The leads of a robot rise through its hollow base joint. A fixed tube must keep them apart from the greased gears that turn round it.

Heights are from the underside of the base's deck:
- Deck: 26 mm thick, with a 74 mm bore. An O-ring groove surrounds the bore's lower mouth, out to 80.8 mm. Four M5 threads lie on a 90 mm circle, at 45 degrees.
- The underside is free out to 152 mm in diameter.
- Above the deck, a drive sleeve with a 74 mm bore turns at up to 780 rpm.
- A lip seal for a 70 mm shaft sits in the turret, with its lip at 192.5 mm. The turret turns at up to 130 degrees/s.
- A shoulder in the turret closes the space at 201 mm.
- The lead bundle is 53 mm across.
- It is fitted from below. 300 a year.

The seal sets the outside at 70 mm, which leaves 2 mm all round inside the turning sleeve. A 60 mm bore passes the 53 mm bundle with room for a plastic bushing, and leaves a 5 mm wall.

At the foot, a 73.96 mm spigot centres the tube in the deck. It ends at 25 mm, still inside the deck, so the thicker part never enters the sleeve. A 102 mm flange, 6 mm thick, covers the O-ring and takes the four screws.

The tube ends at 200 mm, 1 mm short of the shoulder. Its tip tapers by 4 mm in diameter at 20 degrees, so that it opens the seal's lip instead of cutting it. The taper begins at 194.5 mm, just above where the lip runs.

I turn it from thick-walled C45 tube, grind the seal's track, and oil the rest against rust.

The model, in build123d:

```python
"""J1 cable tube."""

import math
from collections import namedtuple
from build123d import *

STOCK = 3  # left on a casting where it is machined
FIT = 0.04  # off a spigot
LEAD, SEAL_RAMP = 0.5, 20  # chamfer of turned edges; degrees of a lip seal's lead-in
Reducer = namedtuple("Reducer", "length body flange flange_from flange_to carrier core case_pcd case_screw case_holes bolt_pcd bolt bolts bolt_length face_ring grease_r race")  # race: of the main bearing; diameter, from, to
J1_REDUCER = Reducer(122, 260, 310, 8, 33, 215, 110, 286, 10, 16, 170, 12, 16, 0, 148, 67, (225, 41, 81))  # its carrier is tapped
DECK_LOW = 187
J1_TUBE_TOP = 387
Tube = namedtuple("Tube", "d bore spigot flange thick pcd screw lead_in")
J1_TUBE = Tube(70, 60, 74, 102, 6, 90, 5, 4)
TURRET_FOOT = 327
CLEARANCE = {3: 3.4, 4: 4.5, 5: 5.5, 6: 6.6, 8: 9, 10: 11, 12: 13.5, 16: 17.5}
COUNTERBORE = {4: 8, 5: 9.5, 6: 11, 8: 15, 10: 18, 12: 20, 16: 26}
LOW = (Align.CENTER, Align.CENTER, Align.MIN)
WAYS = {"+X": ((0, 1, 0), (1, 0, 0)), "-X": ((0, 1, 0), (-1, 0, 0)), "+Y": ((1, 0, 0), (0, 1, 0)), "-Y": ((1, 0, 0), (0, -1, 0)),
        "+Z": ((1, 0, 0), (0, 0, 1)), "-Z": ((1, 0, 0), (0, 0, -1))}
Holes = namedtuple("Holes", "face spots d depth thread thread_depth sink sink_depth kind above point", defaults=(0, 0, 0, 0, "blind", 1, 0))
Bore = namedtuple("Bore", "face d depth cored lead above", defaults=(1, 0.5))  # cored: what is open before it is cut
Round = namedtuple("Round", "face d inner above", defaults=(0, STOCK + 1))  # a faced ring or disc
Flat = namedtuple("Flat", "face spots length width above corner", defaults=(STOCK + 1, 10))  # faced pads


def face(way, x=0, y=0, z=0):
    """A face through that point, which looks that way."""
    return Plane((x, y, z), *WAYS[way])


def polar(r, angle):
    return r * math.cos(math.radians(angle)), r * math.sin(math.radians(angle))


def circle_of(count, pcd, start=0, skip=()):
    return [polar(pcd / 2, start + 360 * k / count) for k in range(count) if k not in skip]


def tube_screws(tube):
    return circle_of(4, tube.pcd, 45)


def cleared(on, spots, size, depth, sunk=0):
    return Holes(on, spots, CLEARANCE[size], depth, sink=COUNTERBORE[size] if sunk else 0, sink_depth=sunk, kind="through")


def cutter(f):
    """What a face, seat or hole takes away, at its own origin."""
    if isinstance(f, Flat):
        return Solid.extrude(rounded(Plane.XY, f.length, f.width, f.corner).face(), (0, 0, f.above))
    if isinstance(f, Round):
        return Cylinder(f.d / 2, f.above, align=LOW, mode=Mode.PRIVATE)
    if isinstance(f, Bore):
        wall = [(f.d / 2, -f.depth), *([(f.d / 2, -f.lead), (f.d / 2 + f.lead, 0)] if f.lead else []), (f.d / 2 + f.lead, f.above)]
    else:
        steps = [(f.thread, f.depth)] if f.thread_depth == f.depth else [(f.d, f.depth), *(s for s in ((f.thread, f.thread_depth), (f.sink, f.sink_depth)) if s[0])]
        wall = [p for (d, low), (_, high) in zip(steps, [*steps[1:], (0, -f.above)]) for p in ((d / 2, -low), (d / 2, -high))]
    return Solid.revolve(Face(Wire.make_polygon([(r, 0, z) for r, z in [(0, wall[0][1] - getattr(f, "point", 0)), *wall, (0, wall[-1][1])]])), 360, Axis.Z)


def machine(*features):
    """Cuts faces, seats and holes out of the piece that is being built."""
    for f in features:
        tool = cutter(f)
        add([tool.moved(f.face.location * Pos(*spot)) for spot in getattr(f, "spots", [(0, 0)])], clean=False, mode=Mode.SUBTRACT)


def outline(on, points, radius=0):
    """A sketch of straight sides, with its corners rounded."""
    with BuildSketch(on) as sketch:
        with BuildLine():
            Polyline(*points, close=True)
        make_face()
        if radius:
            fillet(sketch.vertices(), radius)
    return sketch.sketch


def rounded(on, length, width, radius, at=(0, 0)):
    with BuildSketch(on) as sketch:
        with Locations(at):
            RectangleRounded(length, width, radius)
    return sketch.sketch


def spun(on, profile, mode=Mode.ADD):
    """Revolves (radius, height) points about the normal of `on`."""
    section = Plane(on.origin, on.x_dir, -on.y_dir)
    revolve(outline(section, profile), Axis(on.origin, on.z_dir), mode=mode)


J1_OUTPUT_Z = TURRET_FOOT + J1_REDUCER.flange_from - J1_REDUCER.length
Turned = namedtuple("Turned", "start outside inside", defaults=((),))  # outside and inside: (diameter, where it ends, and what a lip seal's lead-in takes off there)


def contour(start, lands, sign):
    """(radius, z) along the outside (sign 1) or the bore (-1), with the edges chamfered."""
    points = []
    for k, (d, end, *lead_in) in enumerate(lands):
        begin = lands[k - 1][1] if k else start
        for z, way, other in ((begin, 1, k - 1), (end, -1, k + 1)):
            drop = sign * (d - lands[other][0]) / 2 if 0 <= other < len(lands) else 9
            c = 0 if drop <= 0 else drop if drop < LEAD + 0.1 else min(LEAD, (end - begin) / 3)
            points += [(d / 2 - sign * c, z), (d / 2, z + way * c)][::way] if c else [(d / 2, z)]
        if lead_in:
            points[-2:] = [(d / 2, end - lead_in[0] / 2 / math.tan(math.radians(SEAL_RAMP))), ((d - lead_in[0]) / 2, end)]
    return [p for k, p in enumerate(points) if not k or math.dist(p, points[k - 1]) > 1e-6]


def turn(t):
    """Adds the body of revolution to the piece that is being built."""
    bore = contour(t.start, t.inside, -1) if t.inside else [(0, t.start), (0, t.outside[-1][1])]
    spun(Plane.XY, contour(t.start, t.outside, 1) + bore[::-1])


def tube_blank(tube, seated_for, length):
    return Turned(-tube.thick, [(tube.flange, 0), (tube.spigot - FIT, seated_for), (tube.d, length, tube.lead_in)], [(tube.bore, length)])


def tube_holes(tube):
    return cleared(face("-Z", z=-tube.thick), tube_screws(tube), tube.screw, tube.thick)


J1_TUBE_BLANK = tube_blank(J1_TUBE, J1_OUTPUT_Z - DECK_LOW - 1, J1_TUBE_TOP - DECK_LOW)

with BuildPart() as tube:
    turn(J1_TUBE_BLANK)
    machine(tube_holes(J1_TUBE))

result = tube.part
```
